- Purpose: the undriven end of a steel feed roller that turns at 187 rpm and grips tinplate sheets.
- Datum: the roller tube's end face. The tube is 80 mm outside, 70 mm inside.
- Bearing: 6205, bore 25 mm, 15 mm wide, from 48 to 63 mm outward. Its outer ring slides in its housing against a spring.
- A belt pulley with a 32 mm bore is held by a set screw between 17 and 41 mm.
- Radial load: about 300 N at the bearing; belt 40 N.
- The roller must run true on both its bearings.
- Oil mist; 40 a year.

True running settles how this is made. The journal is turned from S235 bar and welded into the tube, and only then is the bearing seat ground between centres, together with the seat at the roller's other end. Welding distortion is ground away. A plain end face would give the grinder no centre to hold, so the journal's outer end has a centre hole of 60°, 4 mm with an 8.5 mm mouth and 8 mm deep. It is drilled after welding while the tube's outside runs true; otherwise the seats would come true to each other and not to the roller. The journal at the roller's other end needs the same hole, and its designer is asked for it.

A plug 69.9 mm in diameter goes 60 mm into the 70 mm bore and lines the journal up before welding. A 76 mm shoulder, 4 mm thick, stops against the tube's end. It is 2 mm smaller all round, which leaves a corner for the weld.

The neck is 32 mm, to suit the pulley, and runs to 48 mm, where its step locates the bearing's inner ring. The seat is 25.01 mm, a light press, so the ring cannot creep while the outer ring floats. Bending at the shoulder is 300 N × 52 mm = 16 N m, about 5 MPa. The bought parts set the diameters.

The part in CadQuery (millimetres):

```python
"""Idle journal."""

import cadquery as cq

SEAT_FIT = 0.01
FEED_D = 80
FEED_WALL = 5
FEED_L = 1410
BEARING_6205, JOURNAL_PLUG, JOURNAL_NECK, JOURNAL_SEAT = (25, 52, 15), 60, 32, 757
WAVE_SPRING = (BEARING_6205[1], 44, 4)
CENTRE_D, CENTRE_MOUTH, CENTRE_DEPTH = 4, 8.5, 8  # 60 degree centre hole, drilled after welding while the tube's outside runs true

plug, seat, d = FEED_D - 2 * FEED_WALL - 0.1, JOURNAL_SEAT - FEED_L / 2 - WAVE_SPRING[2], BEARING_6205[0] + SEAT_FIT
past = seat + BEARING_6205[2] + 1
centre = [(CENTRE_MOUTH, past), (CENTRE_D, past - (CENTRE_MOUTH - CENTRE_D) / 2 * 3 ** 0.5), (CENTRE_D, past - CENTRE_DEPTH), (0, past - CENTRE_DEPTH)]
tip = [(d, past - 1), (d - 2, past), *centre]
profile = [(0, -JOURNAL_PLUG), (plug - 2, -JOURNAL_PLUG), (plug, 1 - JOURNAL_PLUG), (plug, 0), (FEED_D - 4, 0), (FEED_D - 4, 4),
           (JOURNAL_NECK, 4), (JOURNAL_NECK, seat), (d, seat), *tip]

result = (
    cq.Workplane("XY")
    .polyline([(x, dia / 2) for dia, x in profile])
    .close()
    .revolve(360, (0, 0, 0), (1, 0, 0))
)
```
